- Gives a removable cover something to be screwed to, at the top of a robot's torso.
- Datum: the underside of a horizontal top plate, and the line where the cover's inside meets that level.
- The plate has a tapped M4 hole 21 mm inward from that line; its screw comes from below.
- The cover's inside leans 3.4 degrees: lower down it lies further inward. One M4 screw comes through it from outside, square to its face, 7.5 mm below the plate.
- The cover weighs under 2 kg and also rests on the body below. It is taken off for service many times.
- Indoors, dry.
- 200 are needed a year.

The cover's screw must pull it against a face that leans with it; a square block would touch only along an edge and bend the plastic. The lean is the same along the block's whole width, so I have strip planed with a 3.4 degree bevel and saw pieces off it. No face then needs milling.

Aluminium 6061 holds a thread through repeated service, which a plastic boss wouldn't. The cover's M4 hole is tapped 10 mm deep, square to the leaning face at half its height.

The block is 15 mm high and 16 wide, which leaves about 5 mm of metal round that thread. It is 28 mm deep, so the plain hole for the upright screw sits 7 mm from the back and about 5 mm behind the end of the blind one. The two never meet.

CAD program (CadQuery, mm):

```python
"""Shell block."""

import math
import cadquery as cq

SHELL_BLOCK = (28, 15)
SHELL_BLOCK_SCREW = 21
BACK_LEAN = 3.4
BLOCK_W = 16
PITCH = {3: 0.5, 4: 0.7, 5: 0.8, 6: 1}
CLEARANCE = {3: 3.4, 4: 4.5, 5: 5.5, 6: 6.6}


def tapped(place, m, depth):
    """A blind tapped hole along the place's y; threads are plain, at their major diameter."""
    r = (m - PITCH[m]) / 2
    drilled = depth + 3 * PITCH[m]
    tip = drilled + r * math.tan(math.radians(31))
    return (
        cq.Workplane(place)
        .polyline([(0, 0), (m / 2, 0), (m / 2, depth), (r, depth), (r, drilled), (0, tip)])
        .close()
        .revolve(360, (0, 0), (0, 1))
    )


lean = math.radians(BACK_LEAN)
middle = SHELL_BLOCK[1] / 2
SHELL_FACE = cq.Plane(
    origin=(0, middle * math.sin(lean), -middle * math.cos(lean)),
    xDir=(1, 0, 0),
    normal=(0, -math.sin(lean), math.cos(lean)),
)  # the middle of a block's leaning face
SHELL_BLOCK_SECTION = [
    (SHELL_BLOCK[1] * math.tan(lean), -SHELL_BLOCK[1]),
    (SHELL_BLOCK[0], -SHELL_BLOCK[1]),
    (SHELL_BLOCK[0], 0),
    (0, 0),
]

screw = (
    cq.Workplane("XY", origin=(0, SHELL_BLOCK_SCREW, 0))
    .circle(CLEARANCE[4] / 2)
    .extrude(-SHELL_BLOCK[1])
)

block = (
    cq.Workplane("YZ")
    .polyline(SHELL_BLOCK_SECTION)
    .close()
    .extrude(BLOCK_W / 2, both=True)
    .cut(screw)
    .cut(tapped(SHELL_FACE, 4, 10))
)

result = block
```
